The tailplane of our flying boat sits on a 20 mm aluminium tube that crosses the fin. We need the part inside the fin that holds this tube. Take the tube's axis as datum. The two fin shells are about 39 mm apart inside at that height, curve and taper in both directions, and may stray by up to 1 mm. A 10 mm hole for a cable crosses the fin 25 mm behind the axis and has to stay free. Each tailplane half can push up or down with about 130 N, 350 mm from the centre plane, and in a gust one side may do so alone. Water can get into the fin. We make four boats a year.

Both sides must match a tapering, curved fin, so I sinter the block in PA12 straight to that shape; at four a year nothing justifies a tool.

The bore is 20.3 mm and runs the full width. The worst case is one half loaded alone: 130 × 350 = 46 N m, which tries to tip the tube in a bore about 38 mm long. The peak pressure is roughly 6 × 45,500 / (20 × 38²) = 9.5 MPa, modest for PA12.

The block is 36 mm long and 44 high, which spreads the load into the shells. It reaches only 16 mm behind the axis, so the cable's hole stays 4 mm clear.

Its sides stand 1.5 mm off the shells for gap-filling adhesive, since the sheet strays. Only a ring round each end of the bore comes out to within 0.1 mm, and that centres the block between the shells. Where a shell strays inward, the ring is filed back at the dry fit, by up to 0.9 mm.

CAD program (CadQuery, mm):

```python
"""Fin block, drawn in its place in the aircraft: x to starboard, y forward, z up. The tube's axis runs along x at y = -1570, z = 671."""

import math
import cadquery as cq

SKIN = 2.2
GLUE = 0.1
FILL = 1.5
CHINE = 7  # chines and rails are rounded this far to each side, so that the sheet follows them
HULL = [
    # foot y, z, crest y, z, sink, lean, full, bottom, lower rail, upper rail, ledge
    (1095, 24, 1095, 246, 48, -20, 2.0, 10, 5, 36, 96, 45, 181, 12),
    (1030, 22, 1030, 288, 19, -18, 2.0, 10, 5, 38, 97, 50, 183, 13),
    (960, 19, 960, 330, 4, -14, 2.0, 12, 5, 43, 100, 59, 185, 14),
    (850, 14, 850, 378, 2, -12, 2.2, 22, 6, 61, 105, 82, 190, 15),
    (650, 6, 650, 414, 2, -14, 2.4, 44, 8, 92, 113, 120, 198, 15),
    (400, 1, 400, 419, 2, -18, 2.5, 62, 10, 118, 120, 149, 206, 12),
    (100, 0, 100, 428, 2, -22, 2.5, 70, 12, 132, 123, 166, 209, 9),
    (-250, 7, -250, 444, 2, -24, 2.6, 52, 12, 128, 116, 168, 202, 7),
    (-600, 32, -600, 450, 2, -22, 2.7, 22, 8, 104, 86, 154, 170, 5),
    (-900, 76, -900, 450, 2, -16, 2.7, 12, 6, 66, 42, 126, 119, 2),
    (-1150, 126, -1110, 455, 2, -16, 2.7, 9, 6, 22, 15, 93, 66, 0),
    (-1330, 168, -1200, 476, 2, -14, 2.8, 8, 6, 17, 13, 60, 42, 0),
    (-1480, 204, -1262, 511, 2, 8, 3.0, 7, 6, 14, 13, 30, 32, 0),
    (-1580, 290, -1304, 560, 2, 14, 3.4, 7, 6, 14, 13, 24, 30, 0),
    (-1640, 450, -1352, 645, 2, 14, 3.8, 7, 6, 13, 13, 21, 28, 0),
    (-1710, 670, -1428, 788, 2, 13, 4.0, 6, 6, 11, 13, 18, 28, 0),
    (-1780, 890, -1518, 945, 2, 10, 4.0, 6, 6, 10, 13, 15, 28, 0),
    (-1845, 1090, -1628, 1090, 2, 7, 4.0, 6, 6, 9, 13, 12, 28, 0),
]


def blend(rows, count):
    """Rows at even steps, on curves that pass through the given ones and never overshoot them."""
    steps = [(math.dist(a[:2], b[:2]) + math.dist(a[2:4], b[2:4]) + max(abs(v - u) for u, v in zip(a[4:], b[4:]))) for a, b in zip(rows, rows[1:])]
    rates = [[(v - u) / h for u, v in zip(a, b)] for a, b, h in zip(rows, rows[1:], steps)]
    slopes = [rates[0], *([2 * p * q / (p + q) if p * q > 0 else 0 for p, q in zip(a, b)] for a, b in zip(rates, rates[1:])), rates[-1]]
    marks, out = [0], []
    for step in steps:
        marks.append(marks[-1] + step)
    for i in range(count):
        s = i * marks[-1] / (count - 1)
        k = min(sum(mark <= s for mark in marks), len(steps)) - 1
        t, h = (s - marks[k]) / steps[k], steps[k]
        out.append([(1 + 2 * t) * (1 - t) ** 2 * a + t * (1 - t) ** 2 * h * p + t * t * (3 - 2 * t) * b + t * t * (t - 1) * h * q for a, b, p, q in zip(rows[k], rows[k + 1], slopes[k], slopes[k + 1])])
    return out


def boat_section(length, lean, full, *chines):
    """Corners from the keel up over the rails, and the deck's curve: (half breadth, height)."""
    *chines, ledge = chines
    corners = [(0, 0), tuple(chines[:2])]
    for b, h in zip(chines[2::2], chines[3::2]):
        b0, h0 = corners[-1]
        drop = 8 * math.tanh((h - h0) / 20)
        corners += [(b - (b - b0) * drop / (h - h0) - ledge, h - drop), (b, h)]

    def deck(f):
        t = math.sin(f * math.pi / 2)
        return (b + lean * t) * math.sqrt(max(1 - abs(t) ** full, 0)), h + (length - h) * t
    return corners, deck


def half_section(before, row, after, wall):
    """One section: its keel and three points round each corner, and the points of its curve.
    It is drawn in by wall square to the surface."""
    def frame(r):
        foot, way = cq.Vector(-r[4], r[0], r[1]), cq.Vector(0, r[2] - r[0], r[3] - r[1])
        return (lambda p, up=way.normalized(): foot + cq.Vector(p[0], 0, 0) + up * p[1]), *boat_section(way.Length, *r[5:])
    (put0, corners0, curve0), (put, corners, curve), (put1, corners1, curve1) = frame(before), frame(row), frame(after)
    ahead = cq.Vector(1, 0, 0).cross(put((0, 1)) - put((0, 0)))

    def inward(a, b, run):
        normal = ahead.cross((put(b) - put(a)).normalized())
        slope = run.dot(normal) / run.dot(ahead)
        return normal, wall * math.hypot(1, slope)

    def on_curve(f):
        normal, depth = inward(curve(f - 1e-4), curve(min(f + 1e-4, 1)), put1(curve1(f)) - put0(curve0(f)))
        return put(curve(f)) + normal * depth

    def reach(inside, end):
        for _ in range(24):
            middle = (inside + end) / 2
            inside, end = (middle, end) if on_curve(middle).x > 0.5 - row[4] else (inside, middle)
        return inside
    chain, mitres = [*corners, curve(0.05)], []
    for k, corner in enumerate(corners):
        run = put1(corners1[k]) - put0(corners0[k])
        (n, d), (m, e) = inward(chain[max(k - 1, 0)], chain[max(k, 1)], run), inward(corner, chain[k + 1], run)
        mitres.append(put(corner) + (n * d + m * e) * (1 / (1 + n.dot(m))))
    sides = [math.dist(a, b) for a, b in zip(corners, corners[1:])]
    runouts = [CHINE * math.tanh(0.47 * min(sides[k:k + 2]) / CHINE) for k in range(len(sides))]
    first, last = 0.05 * runouts[-1] / math.dist(*chain[-2:]), reach(0.5, 1)
    spots = [on_curve(first + (last - first) * k / 16) for k in range(17)]
    points = mitres[:1]
    for k, runout in enumerate(runouts, 1):
        ways = [(put(chain[i]) - put(chain[k])).normalized() for i in (k - 1, k + 1)]
        a, b = (mitres[k] + way * max(runout - (mitres[k] - put(chain[k])).dot(way), 0.5) for way in ways)
        b = spots[0] if k == len(runouts) else b
        points += [a, (a + b + mitres[k] * 2) * 0.25, b]
    return points, spots


def half_body(rows, count, wall=0.0):
    """The starboard half of a smooth body, reaching past the centre plane; with wall, the room inside it."""
    rows, wires = blend(rows, 4 * count + 1), []
    for k in range(0, len(rows), 4):
        points, spots = half_section(rows[max(k - 1, 0)], rows[k], rows[min(k + 1, 4 * count)], wall)
        back = [spots[-1], *(cq.Vector(-60, p.y, p.z) for p in (spots[-1], points[0])), points[0]]
        edges = [cq.Edge.makeLine(a, b) for a, b in zip(back, back[1:])]
        for i in range(1, len(points), 3):
            edges.append(cq.Edge.makeLine(points[i - 1], points[i]))
            edges.append(cq.Edge.makeSpline(points[i:i + 3], parameters=[0, 1, 2]))
        edges.append(cq.Edge.makeSpline(spots, parameters=list(range(len(spots)))))
        wires.append(cq.Wire.assembleEdges(edges))
    return cq.Solid.makeLoft(wires)


def hull(wall=0.0):
    return half_body(HULL, 60, wall)


TAIL = (-1525, 671, 313, 0.12, 0, 0)
TAIL_TUBE_Y = -1570
TAIL_TUBE_D = 20

# carries the tailplane's tube inside the fin
lands = (
    cq.Workplane("YZ")
    .center(TAIL_TUBE_Y, TAIL[1])
    .circle((TAIL_TUBE_D + 8) / 2)
    .extrude(100)
    .intersect(cq.Workplane(obj=hull(SKIN + GLUE)))
)  # its lands
block = (
    cq.Workplane("XY")
    .box(100, 36, 44, centered=False)
    .translate((0, TAIL_TUBE_Y - 16, TAIL[1] - 22))
    .intersect(cq.Workplane(obj=hull(SKIN + FILL)))
    .union(lands)
)
block = block.union(block.mirror("YZ"))
tube = (
    cq.Workplane("YZ")
    .center(TAIL_TUBE_Y, TAIL[1])
    .circle((TAIL_TUBE_D + 0.3) / 2)
    .extrude(100, both=True)
)

result = block.cut(tube)
```
